Please design the cover that hides the upper right door hinge on top of a refrigerator.

Datum: the door's pivot axis, at the cabinet's top face; "inboard" is to the left. The hinge is a 3 mm plate. It reaches 18 mm round the pivot, runs inboard as a strip from 18 mm in front to 1 mm behind as far as 84 mm, then back, between 51 and 84 mm inboard as far as 52 mm behind, and from 66 to 150 mm behind between 40 and 84 mm inboard. Two bolt heads rise to 7 mm at 62 mm inboard, 93 and 133 mm behind.

The door's skin stands 8 mm above the datum. Its rear outer corner sweeps a 42 mm radius behind the pivot through 115 degrees, and its side passes 25 mm from the pivot.

A 3.5 mm blind pilot hole for a 4.2 mm tapping screw is available 62 mm inboard, 212 mm behind. For symmetry with the left side, leave 32 mm of headroom from 180 mm back. Stay under 45 mm high. Kitchen air, wiped with cleaner. 100,000 a year.

The moving door corner shapes this part, so the cover follows the hinge's bent outline instead of boxing it in. Its inside stands 1 mm off the plate and its outside 3 mm. That keeps the nose inside the 25 mm that the door's side needs, and the neck's edge 48 mm inboard, outside the 42 mm sweep.

It is injection-moulded in ABS with 2 mm walls (1.8 mm through the ramp) and 1 degree of draft, open below, so a plain two-part tool makes it.

Over the door it is 15 mm high. Between 70 and 110 mm behind the pivot it ramps up to 35 mm, which leaves 33 mm inside for the headroom asked. The low front keeps most of the height out of sight.

One screw at the rear holds it. The screw sits at the bottom of a 10 mm well on a 2 mm floor that rests on the cabinet, so tightening it doesn't bend the roof. The hinge plate's edge keeps the cover from turning.

The model, in FreeCAD:

```python
"""Right hinge cover."""

from math import radians, sin, tan

import FreeCAD as App
import Part
from FreeCAD import Vector

NOSE_R = 18
COVER_H, COVER_RAMP, COVER_SCREW = (15, 35), (70, 110), (-62, 212)  # low over the door, high at the rear to match the left cover
CLEAR = 4.8


def peg(x, y, z, d, height, draft=1):
    """A round boss or core pin, d across at z, that narrows downwards."""
    return Part.makeCone(
        d / 2, d / 2 - height * tan(radians(draft)), height, Vector(x, y, z), Vector(0, 0, -1)
    )


def rounded(corners):
    """A face in the XY plane from (x, y, corner radius) triples."""
    points = [Vector(x, y, 0) for x, y, _ in corners]
    arcs = []
    for i, (_, _, radius) in enumerate(corners):
        p = points[i]
        back = (points[i - 1] - p).normalize()
        ahead = (points[(i + 1) % len(points)] - p).normalize()
        half = back.getAngle(ahead) / 2
        reach = radius / tan(half)
        middle = (back + ahead).normalize() * (radius / sin(half) - radius)
        arcs.append(Part.Arc(p + back * reach, p + middle, p + ahead * reach).toShape())
    edges = []
    for i, arc in enumerate(arcs):
        start = arcs[i - 1].Vertexes[-1].Point
        edges += [Part.LineSegment(start, arc.Vertexes[0].Point).toShape(), arc]
    return Part.Face(Part.Wire(edges))


def gooseneck(rear):
    """The plan of a top hinge; the neck lets the door's corner swing past."""
    r = NOSE_R
    return rounded([
        (r, -r, 12), (r, r, 12), (-r, r, 12), (-r, 1, 4), (-51, 1, 4),
        (-51, 52, 4), (-40, 66, 4), (-40, rear, 4), (-84, rear, 4), (-84, -r, 4),
    ])


(low, high), plan = COVER_H, gooseneck(COVER_SCREW[1] + 15)


def roof(k):
    """The space under the roof, lowered by k; the roof rises toward the rear."""
    profile = Part.makePolygon([
        Vector(-100, y, z)
        for y, z in [
            (-30, 0), (240, 0), (240, high - k),
            (COVER_RAMP[1], high - k), (COVER_RAMP[0], low - k), (-30, low - k), (-30, 0),
        ]
    ])
    return Part.Face(profile).extrude(Vector(130, 0, 0))


def body(k):
    bottom = plan.makeOffset2D(3 - k).Wires[0]
    top = plan.makeOffset2D(3 - k - high * tan(radians(1))).Wires[0]
    top.translate(Vector(0, 0, high))
    return Part.makeLoft([bottom, top], True, True).common(roof(k))


outside, inside = body(0), body(2)

result = (
    outside.cut(inside)
    .fuse(peg(*COVER_SCREW, high - 1, 14, high - 1))
    .cut(peg(*COVER_SCREW, high, 10, high - 2))
    .cut(Part.makeCylinder(CLEAR / 2, 2, Vector(*COVER_SCREW, 0)))
    .removeSplitter()
)
Part.show(result)
```
